In a small rotary table, a pair of ball bearings must be held in its housing from the open end.

- Take the outer ring's front face as datum. The ring is 42 mm outside and 38 inside; clamp this ring only.
- The housing offers an M43 × 0.5 internal thread from 0 to 1.9 mm in front of the datum, with a run-out groove behind it.
- An inner ring of 34 mm diameter turns at the datum. A table shoulder of 33.6 mm turns through the middle, and the table's back turns 2.4 mm in front.
- Hold a steady pull of 80 N, plus shocks, without working loose.
- It must accept a tightening torque of 15 N m and come out again for service.
- 1,500 a year.

With only 2.4 mm between bearing and turning table, there is no room for a flange with screw heads. A ring nut uses the housing's thread directly.

It is 2.1 mm thick, which leaves 0.3 mm to the table's back. The 34.8 mm bore clears the inner ring by 0.4 mm all round and the shoulder by 0.6. About 1.6 mm of thread engages, roughly three turns. Friction acts at 20 mm on the ring's face and, with the slope of the flanks, at 21.3 / cos 30° = 24.6 mm in the thread. At 15 N m and a friction of 0.15, the clamp force is about 15,000 / (0.15 × 44.6) = 2.2 kN, far above the 80 N pull. Thread lock keeps it there.

Four 2 mm through holes at 19.3 mm radius take a pin spanner, since nothing may stand proud. The leading outer edge has a 0.3 mm chamfer to start the fine thread.

Turning from 6061 tube makes face, thread and bore in one chucking. The holes follow in a jig, then tumbling and a thin anodised layer.

CAD program (build123d, mm):

```python
"""Bearing retainer. z = 0 is its face toward the table; its face at z = RETAINER_T bears on the outer ring, at the brief's datum."""

import math
from build123d import *

EDGE = 0.3
RETAINER_THREAD, RETAINER_BORE, RETAINER_T = (43, 0.5), 34.8, 2.1  # a ring nut on the outer rings
SPANNER_D, SPANNER_R, SPANNER_ANGLES = 2, 19.3, (45, 135, 225, 315)


def polar(r, angle):
    return r * math.cos(math.radians(angle)), r * math.sin(math.radians(angle))


def ring_of(r, angles):
    return [polar(r, a) for a in angles]


SPANNER_HOLES = ring_of(SPANNER_R, SPANNER_ANGLES)

with BuildPart() as retainer:  # screwed in with a pin spanner, to 15 N m with thread lock
    with BuildSketch():
        Circle(RETAINER_THREAD[0] / 2)
        Circle(RETAINER_BORE / 2, mode=Mode.SUBTRACT)
        with Locations(*SPANNER_HOLES):
            Circle(SPANNER_D / 2, mode=Mode.SUBTRACT)
    extrude(amount=RETAINER_T)
    chamfer(retainer.edges().filter_by(GeomType.CIRCLE).sort_by(SortBy.RADIUS)[-2:].sort_by(Axis.Z)[-1], EDGE)

result = retainer.part
```
